Rear closure of a mains-fed charging dock that stands against a wall; 300 a year.

Heights count from the floor, depths from the dock's front face. The plastic housing is about 359 mm wide inside, with rounded corners, and open from 6 to 281 high. Its rear rim is at 114 below a height of 165, and at 128 above 168, where it touches the wall. Nothing may stand out past the rim.

Four posts with M6 threads end at a depth of 101, at ±150 across and heights of 100 and 140. They are steel, and hold metal stops and screws that can be touched at the dock's front.

The piece carries the charger: 1.5 kg, 200 x 100 x 60 mm, centred at a height of 90, with M4 screws at ±105. It loses about 50 W as heat. The mains earth wire ends on an M4 stud at -128, height 40. The charger's case must be earthed too.

The piece holds a live charger and its earth, so it is metal: 1.5 mm DC01, laser-cut and powder-coated. The seats of the earth stud, of the charger's screws and of the four posts are masked and stay bare for contact. The posts need the earth too, since a loose mains wire could make the metal at the dock's front live.

The posts set the lower part at a depth of 101 mm. The rim is 14 mm deeper above, so the sheet steps back by 12.5 mm in two bends at a height of 173. Both parts stay inside the rim, by 11.5 mm below and 13 mm above. The lower recess also hides the screw heads. The step stiffens the sheet.

For the 50 W there are 36 slots of 22 x 5 mm in four rows. One row lies under the charger, one just above it and two in the upper part. Air reaches the lower rows behind the dock, where the housing stands 14 mm off the wall. The two upper rows let the warmest air out into the 13 mm between sheet and wall. The rim shuts this space at the top and sides, so the housing's designer is asked to cut the top rim back by 13 mm, flush with the sheet at a depth of 115, over a width of 280 mm. Without that cut the warmest air stays in the dock. The cut opens 3640 mm², against about 1900 mm² of slots in the two rows. A step of 22.5 mm would put the sheet only 3 mm inside the rim, and leave the air 840 mm².

The outline leaves 0.5 to 0.65 mm to the housing's walls.

The model, in build123d:

```python
"""Dock back. x is the depth plus 402, y runs across from the middle, with minus on the right as seen from the front, and z is the height."""

from math import radians, tan
from build123d import *

SIDES = (-1, 1)  # left and right, or front and rear
ASTERN = (1, 0, 0)
ON_BASE = (Align.CENTER, Align.CENTER, Align.MIN)
CLEAR = {3: 3.4, 4: 4.5, 5: 5.5, 6: 6.6, 8: 9.0}
WALL = 3
DRAFT = 0.6
GAP = 0.5
FOOT_Z = 32
PLATE_Z = 134
TRAY_T = 4
TRAY_TOP = FOOT_Z + TRAY_T
HANGER_L = PLATE_Z - TRAY_TOP
DOCK_X = 402
DOCK_BACK = 516
DOCK_HOOD = 530
DOCK_STEP = 165
DOCK_W = 366
DOCK_H = 284
DOCK_R = 40
DOCK_FOOT = 3
DOCK_POSTS = [(y, z) for z in (100, 140) for y in (-150, 150)]
DOCK_SHEET = 1.5
DOCK_FLUE = 13  # from the upper part to the wall; warm air rises here, and can leave only once the housing's top rim is cut back
CHARGER = (200, 100, 60)
CHARGER_Z = 90
EAR = 10
EARTH_STUD = (-128, 40)


def facing(point, out, across=None):
    """A place whose z points along out."""
    return Plane(point, x_dir=across, z_dir=out).location


def drill(d, depth, places, above=0):
    """Holes that go in against the z of each place."""
    with Locations(*[place * Pos(0, 0, -depth) for place in places]):
        Cylinder(d / 2, depth + above, align=ON_BASE, mode=Mode.SUBTRACT)


def polygon(points, radii=None, plane=Plane.XY):
    with BuildSketch() as shape:
        with BuildLine():
            Polyline(*points, close=True)
        make_face()
        for point, r in zip(points, radii or []):
            if r:
                fillet(shape.vertices().sort_by_distance(point)[0], r)
    return plane * shape.sketch.face()


def oblong(size, r, plane=Plane.XY):
    with BuildSketch() as shape:
        RectangleRounded(size[0], size[1], r)
    return plane * shape.sketch.face()


def folded(corners, t, radii, plane=Plane.XY):
    """Section of a bent sheet that lies on the left of the line through its corners; radii are inside the bends."""
    line = [Vector(p) for p in corners]
    ways = [(b - a).normalized() for a, b in zip(line, line[1:])]
    lefts = [Vector(-w.Y, w.X) for w in ways]
    mitres = [lefts[0], *((a + b) / (1 + a.dot(b)) for a, b in zip(lefts, lefts[1:])), lefts[-1]]
    to_left = [a.cross(b).Z > 0 for a, b in zip(ways, ways[1:])]
    near = [0, *(r + t * left for r, left in zip(radii, to_left)), 0]
    far = [0, *(r + t * (not left) for r, left in zip(radii, to_left)), 0]
    points = line + [p + m * t for p, m in zip(line, mitres)][::-1]
    return polygon([(p.X, p.Y) for p in points], near + far[::-1], plane)


def lean(length):
    return length * tan(radians(DRAFT))


def ears(length):
    return [(side * (length + EAR) / 2, 0) for side in SIDES]


DOCK_PLATE_X = DOCK_X + WALL + HANGER_L


def dock_outline(x, inset):
    """The dock seen from its front, toward which it narrows by the draft."""
    inset += lean(DOCK_HOOD - x)
    half, low, high = DOCK_W / 2 - inset, DOCK_FOOT - lean(DOCK_HOOD - DOCK_BACK) + inset, DOCK_H - inset
    return polygon([(-half, low), (half, low), (half, high), (-half, high)], [14 - inset] * 2 + [DOCK_R - inset] * 2, Plane.YZ.offset(x))


DOCK_BACK_FOLD = ([(DOCK_PLATE_X + DOCK_SHEET, 0), (DOCK_PLATE_X + DOCK_SHEET, DOCK_STEP + 8), (DOCK_HOOD - DOCK_FLUE, DOCK_STEP + 8), (DOCK_HOOD - DOCK_FLUE, DOCK_H)], DOCK_SHEET, [1.5, 1.5], Plane.XZ)

with BuildPart() as back:
    extrude(folded(*DOCK_BACK_FOLD), DOCK_W / 2, both=True)
    extrude(dock_outline(DOCK_PLATE_X, WALL + GAP), DOCK_HOOD - DOCK_PLATE_X, dir=ASTERN, mode=Mode.INTERSECT)
    outside = lambda points: [facing((DOCK_PLATE_X + DOCK_SHEET, y, z), ASTERN) for y, z in points]
    drill(CLEAR[6], DOCK_SHEET, outside(DOCK_POSTS))
    drill(CLEAR[4], DOCK_SHEET, outside([(y, CHARGER_Z) for y, _ in ears(CHARGER[0])] + [EARTH_STUD]))
    for y, z in [(30 * k, z) for k in range(-4, 5) for z in (18, 152)] + [(30 * k, z) for k in range(-4, 5) for z in (215, 250)]:  # vents
        extrude(oblong((22, 5), 2, Plane.YZ.offset(DOCK_PLATE_X) * Pos(y, z)), DOCK_HOOD - DOCK_PLATE_X, mode=Mode.SUBTRACT)

result = back.part
```
